A 60 mm square servo motor drives a robot's forearm by a toothed belt, and something must hold it to the aluminium housing and let a fitter set the belt's tension. The motor's axis lies 62.7 mm from the driven axis. From the motor's axis, the housing has four M4 threads at ±14 mm along the line of centres and ±38 mm across it. The motor has a 50 mm pilot, 3 mm long, and four clearance holes for M4 on a 70 mm circle in a 7 mm flange. Its M4 × 12 screws come from the motor's side. The belt's opening in the housing, up to 44 mm either side of the line of centres and 24 mm in radius round the motor, should be covered against sparks. A wall ends 17 mm from the driven axis. The belt pulls with about 90 N at peak. 1,500 a year.

Everything this piece does lies in one plane, so it is a flat plate: laser-cut 6061-T6, 6 mm thick and tapped. The motor's screws come through 7 mm of flange, which leaves 5 mm in the plate's threads and nothing standing out toward the belt.

Four slots of 9 × 4.5 mm run along the line of centres and let the motor slide by 2.5 mm either way. The central hole is 50.4 mm, a loose locator for the pilot, because the belt sets the real position.

The outline is larger than the fixings need, since it also guards the belt. It is 90 mm high and reaches 42 mm toward the driven axis, which leaves 3.7 mm to the wall and still clears it when the motor slides. On the far side it reaches 36 mm, past the 24 mm opening, with its corners cut back.

The plate alone doesn't keep all sparks out. The 3.7 mm beside the wall is a slit into the belt's opening, about 88 mm long, and it widens to 6.2 mm when the motor slides fully outward. No longer plate can close it, since the motor needs that room to slide, so a bead of neutral-cure silicone sealant fills the slit over its whole length. The fitter lays it once the belt is tensioned, as a stiff paste that bridges the slit without backing, and cuts it out and renews it whenever the motor is moved.

The part in CadQuery (millimetres):

```python
"""J4 motor plate."""

import cadquery as cq

# Motor
pilot, circle, screw = 50, 70, 4

# Stations along the arm
back, plate = 84, 78
thickness = back - plate

J4_PLATE_SCREWS = [(a, b) for a in (-14, 14) for b in (-38, 38)]

# It also guards the belt; a bead of sealant, which isn't drawn, fills the slit between its edge and the wall
corners = [(-42, -45), (24, -45), (36, -26), (36, 26), (24, 45), (-42, 45)]

result = (
    cq.Workplane("XY")
    .polyline(corners)
    .close()
    .extrude(thickness)
    .edges("|Z").edges(">>X[1]").fillet(6)
    .edges("|Z").edges(">X").fillet(8)
    .edges("|Z").edges("<X").fillet(4)
    .faces(">Z").workplane(origin=(0, 0, 0))
    .hole(pilot + 0.4)
    .polarArray(circle / 2, 45, 360, 4)
    .hole(screw)
    # The slots let the motor slide to tension its belt
    .pushPoints(J4_PLATE_SCREWS)
    .slot2D(9, 4.5)
    .cutThruAll()
)
```
